At each end of a belly-worn drive housing we need one part that anchors the waist belt, keeps the output bearing in and stops the crank. Datum: the output axis on the gearbox's end face, X back along the belt, Y up.

- Gearbox: face 37 mm across, six M2.5 threads on a 31.5 mm circle, the first at 55°.
- Bearing: 26 mm outside, flush with the face. A turning hub of 19.5 mm passes through, and widens to 24 mm from 3.4 mm out.
- Crank: its inner face is 6.5 mm out. A 5 mm pin in it circles at 24.5 mm radius, reaching to 0.5 mm from the gearbox's face. It sweeps below and in front, and must stop at -55° and at 145°, with 12 N m behind it.
- Belt: webbing 38 x 1.5 mm, looped round a line at X = 46.5, centred on Y = 6.
- Cable: an 11 mm grommet hole at (26.6, -0.3).

Sweat reaches it. 4,000 a year.

All these jobs lie in one plane, so a flat plate does them: 3 mm 6061, laser-cut, tumbled so that the bar does not chafe the webbing, then anodised against sweat.

The 23 mm bore covers the bearing's outer ring and clears the hub. Round the front the edge is 21 mm from the axis, 1 mm inside the pin's path. Two lugs rise from it, each with a 2.5 mm radius notch that fits the pin. The stop force is 12/0.0245 = 490 N. Over 2.5 mm of engaged thickness and a 5 mm pin that is 39 MPa. The six screws share the torque at 12/(6 × 0.01575) = 127 N each, and the stop force itself at 490/6 = 82 N each. Beside the pin the two add up to at most 209 N. Over the 3.39 mm² of an M2.5 thread that is 62 MPa, which a steel screw bears easily.

At the back a 4.5 x 39 mm slot leaves a bar 4 mm wide, and passes two layers of webbing.

The model, in CadQuery:

```python
"""Belt bracket. Holds the outer bearing in, leads the belt's pull into the gear housing, and stops the crank short of the belt and its lead. X runs back along the belt."""

import math
import cadquery as cq

SIDES = (1, -1)
HIP_STOPS = (-45, 115)
CLEARANCE = {2: 2.2, 2.2: 2.4, 2.5: 2.9, 3: 3.4, 5: 5.5}
SHELL_TILT = 25  # the housing leans back
CABLE_ENTRY = (15, -22)  # before it is turned by BRACKET_TURN
NOSE_SCREWS, NOSE_SCREW_CIRCLE = 6, 31.5
BRACKET_T, BRACKET_R, BRACKET_BORE = 3, 21, 23
STOP_PIN = (5, 14)
STOP_ORBIT = 24.5
STOP_LUG = (25.5, 13, 3)
WEBBING = 38
BELT_TILT = 10
BELT_CENTRE = (151.5, 6)
BRACKET_BAR, BRACKET_BAR_Y, BRACKET_SLOT = 4, 46.5, 4.5
GROMMET = (3.6, 11, 13, 1.2)  # bore, groove, flange, its thickness


def polar(radius, angle):
    return radius * math.cos(math.radians(angle)), radius * math.sin(math.radians(angle))


def straights(rollers):
    """The straights (start, end) of a path that wraps rollers (x, y, r); r is negative where it turns right."""
    found = []
    for (x0, y0, r0), (x1, y1, r1) in zip(rollers, rollers[1:]):
        heading = math.atan2(y1 - y0, x1 - x0) - math.asin((r1 - r0) / math.hypot(x1 - x0, y1 - y0))
        right = math.sin(heading), -math.cos(heading)
        found.append(((x0 + right[0] * r0, y0 + right[1] * r0), (x1 + right[0] * r1, y1 + right[1] * r1)))
    return found


def outline(rollers):
    """That path as lines and arcs."""
    (first, last), *runs = straights(rollers)
    path = cq.Workplane("XY").moveTo(*first).lineTo(*last)
    for start, end in runs:
        path = path.tangentArcPoint(start, relative=False).lineTo(*end)
    return path.close()


BRACKET_TURN = 90 - SHELL_TILT - BELT_TILT  # from X to the gearbox's first thread


def stop_lug(hip, beyond):
    """The notch in which the crank's pin lands at that angle of the hip, and the tip of the lug beyond it."""
    angle, (orbit, past, radius) = -90 - BELT_TILT - hip, STOP_LUG
    return [(*polar(STOP_ORBIT, angle), -STOP_PIN[0] / 2), (*polar(orbit, angle + beyond * past), radius)][::beyond]


back, height = BRACKET_BAR_Y + BRACKET_BAR / 2, WEBBING + 1
middle, (upper, lower) = (back, BELT_CENTRE[1], 0), ((back - 6, BELT_CENTRE[1] + s * (height / 2 - 2), 6) for s in SIDES)
cable_angle = BRACKET_TURN + math.degrees(math.atan2(CABLE_ENTRY[1], CABLE_ENTRY[0]))

# for two layers of 38 mm webbing
slot = (
    cq.Workplane("XY")
    .center(back - BRACKET_BAR - BRACKET_SLOT / 2, BELT_CENTRE[1])
    .rect(BRACKET_SLOT, height)
    .extrude(BRACKET_T)
    .edges("|Z")
    .fillet(0.5)
)

bracket = (
    outline([middle, upper, *stop_lug(HIP_STOPS[1], -1), (0, 0, BRACKET_R), *stop_lug(HIP_STOPS[0], 1), lower, middle])
    .extrude(BRACKET_T)
    .cut(slot)
    .faces(">Z")
    .workplane(origin=(0, 0, 0))
    .hole(BRACKET_BORE)
    .polarArray(NOSE_SCREW_CIRCLE / 2, BRACKET_TURN, 360, NOSE_SCREWS)
    .hole(CLEARANCE[2.5])
    .pushPoints([polar(math.hypot(*CABLE_ENTRY), cable_angle)])
    .hole(GROMMET[1])  # the lead's plug passes
)

result = bracket
```
